Each finger of a gripper runs between two hardened rails, and the same rail should fit left, right, front and rear: 4,800 a year. Datum: middle of the rail's inner face at its lower edge.
- Crossed rollers, 6 mm, in a row centred 5 mm up and 0.5 mm in front of the inner face. Their cage is 35.4 long and moves 7 mm.
- A base plate above, seating 11 mm up, with M4 threads 8.5 mm behind the inner face, in the middle and 11.5 mm to each side. Its channel has a wall 13 mm behind the inner face and 3.2 mm corners.
- Only 2 mm is free below the rail.
- At its outer end a stop plate is held by an M3 screw, 7 mm behind the inner face and 5 mm up.
- A roller presses with up to 770 N in normal use. If a long jaw is run at full pressure, that becomes 990 N, and the row tries to twist the rail on its seat with 12 N·m. The rail must still shift 0.2 mm while it is being set.

Rollers at 990 N need a hard track, while the threads are better soft. So the rail is milled from 16MnCr5, hardened along the raceway only, and ground on seat, back and groove flanks.

It is 43 mm long, just over the 42.4 mm that the cage covers. The 90 degree groove is 4 mm deep, with a 1 mm wide relief at its root for the grinding wheel and a cone at each end that leads rollers in.

Friction must stop the twist. M4 screws of class 12.9 clamp with about 6.9 kN each, and the outer two alone hold 2 x 0.12 x 6,900 x 0.0115 = 19 N·m. That calls for full cap heads, so their seats are 2 mm deep and the rest of the 4 mm head fills the space below. The 4.5 mm holes leave room to set the rail.

Both ends are tapped M3, so one part fits all four places. The back corners have a 3.5 mm radius to clear the channel's.

The part in CadQuery (millimetres):

```python
"""Rail."""

from math import radians, sqrt, tan
import cadquery as cq

GUIDE_Z = 41
ROLLER_Z = 48
PITCH = {3: 0.5, 4: 0.7, 5: 0.8, 6: 1.0, 8: 1.25}
TAP_DRILL = {3: 2.5, 4: 3.3, 5: 4.2, 6: 5.0, 8: 6.8}
CLEARANCE = {3: 3.4, 4: 4.5, 5: 5.5, 6: 6.6}
DRILL_POINT = 140
LEAD_IN = 0.5
EDGE_BREAK = 0.3
CHANNEL_H = 13
RAIL_L = 43
RAIL_W = 13
RAIL_H = 11
RAIL_Y = 10
RAIL_R = 3.5
RAIL_Z = GUIDE_Z + CHANNEL_H - RAIL_H
RAIL_SCREW = 4
RAIL_SCREW_PITCH = 11.5
RAIL_SCREW_Y = 18.5
RAIL_CBORE_D, RAIL_CBORE_L, RAIL_CBORE_R = 8.5, 2, 0.5  # open to the rail's back; the heads lie flush with the guide
RACE_AT = ROLLER_Z - RAIL_Z
FINGER_W = 18
ROLLER_D = 6
ROLLER_Y = (FINGER_W / 2 + RAIL_Y) / 2
ROLLER_PRELOAD = 0.002
VEE_DEPTH = ROLLER_D / sqrt(2) - (RAIL_Y - ROLLER_Y) - ROLLER_PRELOAD
RELIEF_W, RELIEF_DEPTH = 1, 4
MOUTH_DEPTH, MOUTH_OUT = VEE_DEPTH + LEAD_IN, 0.8  # a 90 degree cone, set so far beyond each end, leads the rollers in
STOP_SCREW = 3
STOP_SCREW_Y = 17
STOP_THREAD_L = 4.5
SIDES = (1, -1)
RAIL_HOLES = (0, -RAIL_SCREW_PITCH, RAIL_SCREW_PITCH)


def point_length(d):
    return d / 2 / tan(radians(DRILL_POINT / 2))


def drill_depth(thread, length):
    """A blind hole is drilled three pitches deeper than its thread."""
    return length + 3 * PITCH[thread]


def tapped(at, way, thread, length):
    """The room of a blind tapped hole, sunk along x."""
    drill, end = TAP_DRILL[thread], drill_depth(thread, length)
    outline = [
        (0, 0),
        (0, thread / 2),
        (way * length, thread / 2),
        (way * length, drill / 2),
        (way * end, drill / 2),
        (way * (end + point_length(drill)), 0),
    ]
    return cq.Workplane("XY", origin=at).polyline(outline).close().revolve(360, (0, 0), (1, 0))


def raceway_mouth(x, y, z, side):
    """The room of the lead-in at one end of a raceway."""
    return (
        cq.Workplane("XY", origin=(x, y, z))
        .polyline([(0, 0), (side * MOUTH_DEPTH, 0), (0, MOUTH_DEPTH)])
        .close()
        .revolve(360, (0, 0), (0, 1))
    )


def raceway(y, z, way):
    """Section of a 90 degree groove with its grinding relief, sunk into the face at y."""
    half = [(0, VEE_DEPTH), (VEE_DEPTH - RELIEF_W / 2, RELIEF_W / 2), (RELIEF_DEPTH, RELIEF_W / 2)]
    return [(y + way * u, z - way * v) for u, v in half] + [(y + way * u, z + way * v) for u, v in half[::-1]]


rail = (
    cq.Workplane("XY")
    .box(RAIL_L, RAIL_W, RAIL_H, centered=(True, False, False))
    .edges("|Z and >Y")
    .fillet(RAIL_R)
    .faces(">Z")
    .edges()
    .chamfer(EDGE_BREAK)
)
groove = cq.Workplane("YZ").polyline(raceway(0, RACE_AT, 1)).close().extrude(RAIL_L, both=True)
screw_holes = (
    cq.Workplane("XY")
    .pushPoints([(x, RAIL_SCREW_Y - RAIL_Y) for x in RAIL_HOLES])
    .circle(CLEARANCE[RAIL_SCREW] / 2)
    .extrude(RAIL_H)
)
head_seats = (
    cq.Workplane("XY")
    .pushPoints([(x, RAIL_W) for x in RAIL_HOLES])
    .slot2D(2 * (RAIL_W - (RAIL_SCREW_Y - RAIL_Y)) + RAIL_CBORE_D, RAIL_CBORE_D, 90)
    .extrude(RAIL_CBORE_L)
    .faces(">Z")
    .edges()
    .fillet(RAIL_CBORE_R)
)
rail = rail.cut(groove).cut(screw_holes).cut(head_seats)
for i in SIDES:
    rail = rail.cut(raceway_mouth(i * (RAIL_L / 2 + MOUTH_OUT), 0, RACE_AT, i))
    rail = rail.cut(tapped((i * RAIL_L / 2, STOP_SCREW_Y - RAIL_Y, RACE_AT), -i, STOP_SCREW, STOP_THREAD_L))

result = rail
```
